- Carries the lettering for a push button on a control box door, readable from the front for years in oily air.
- It lies flat on the door, held under the button's front ring, which has a 39 mm flange.
- From the button's centre: the barrel is 30 mm in diameter, with a locating lug 4.6 mm wide that points up and ends 17.6 mm from the centre.
- The text needs a clear band at least 10 mm high above the ring.
- Neighbours: another operator's disc starts 47 mm to one side, and a display opening 82 mm above.
- The plate must not turn when the ring is tightened.

Oil and wiping would lift a stuck label, so I clamp a thin metal plate under the ring. It is 0.8 mm 5052 aluminium, laser cut, engraved, tumbled and anodised, and needs no tool of its own.

The plate is 49 mm high and 45 mm wide, set 6 mm above the button's centre. Its upper edge is then 30.5 mm up and leaves an 11 mm band above the ring for the text. The lower edge is 18.5 mm down, and the flange covers only its middle. It shows 3 mm at each side and stays well clear of the disc and the display.

The hole is 30.8 mm, with a recess 5 mm wide that reaches 17.9 mm up. The button's lug sits in it with 0.2 mm each side, so the plate stays upright while the ring is tightened. The corners have a 1 mm radius.

A blank plate would leave the button unnamed, however firmly it is held. The band therefore reads RESET, the name of the button's circuit, in letters 5 mm high, centred 25 mm above the button's centre. The word is 19.8 mm wide and has 3 mm clear to the ring below and to the plate's edge above. It is engraved 0.2 mm deep before anodising and filled with black enamel after it, so the text lies below the face that is wiped. That leaves 0.6 mm of metal under the letters.

The model, in OpenSCAD:

```openscad
// Legend plate. +x is up on the door; the origin is the button's centre, on the door's face.

$fn = 96;

eps = 0.01;

button_hole = [30.8, 5, 33.3];  // IEC 60947-5-1 D30: diameter, width of the key recess, height over both
legend = [49, 45];
legend_off = 6;
legend_t = 0.8;
legend_r = 1;

letter = [3, 5];  // width and height
letter_pitch = 4.2;
text_up = 25;  // middle of the band above the ring
engraving = 0.2;  // cut before anodising, filled with black enamel after it

// Outlines of the letters, drawn here so that the engraving needs no font.
letter_r = [[0, 0], [0.8, 0], [0.8, 2.1], [1.2, 2.1], [2.1, 0], [3, 0], [2.1, 2.1], [3, 2.1], [3, 5], [0, 5]];
letter_e = [[0, 0], [3, 0], [3, 0.8], [0.8, 0.8], [0.8, 2.1], [2.6, 2.1], [2.6, 2.9], [0.8, 2.9], [0.8, 4.2], [3, 4.2], [3, 5], [0, 5]];
letter_s = [[0, 0], [3, 0], [3, 2.9], [0.8, 2.9], [0.8, 4.2], [3, 4.2], [3, 5], [0, 5], [0, 2.1], [2.2, 2.1], [2.2, 0.8], [0, 0.8]];
letter_t = [[1.1, 0], [1.9, 0], [1.9, 4.2], [3, 4.2], [3, 5], [0, 5], [0, 4.2], [1.1, 4.2]];
word = [letter_r, letter_e, letter_s, letter_e, letter_t];

// Circle with a key that points up, along +x.
module keyed(d, width, height) {
    circle(d = d);
    translate([0, -width / 2])
        square([height - d / 2, width]);
}

module rounded_rectangle(size, r) {
    offset(r = r)
        square([size[0] - 2 * r, size[1] - 2 * r], center = true);
}

// The word about its middle, upright when +x is up.
module lettering() {
    rotate(-90)
        translate([-(4 * letter_pitch + letter[0]) / 2, -letter[1] / 2])
            difference() {
                for (n = [0:4])
                    translate([n * letter_pitch, 0])
                        polygon(word[n]);
                translate([0.8, 2.9])  // eye of the R
                    square([1.4, 1.3]);
            }
}

difference() {
    translate([legend_off, 0, 0])
        linear_extrude(height = legend_t)
            rounded_rectangle(legend, legend_r);
    translate([0, 0, -eps])
        linear_extrude(height = legend_t + 2 * eps)
            keyed(button_hole[0], button_hole[1], button_hole[2]);
    translate([text_up, 0, legend_t - engraving])
        linear_extrude(height = engraving + eps)
            lettering();
}
```
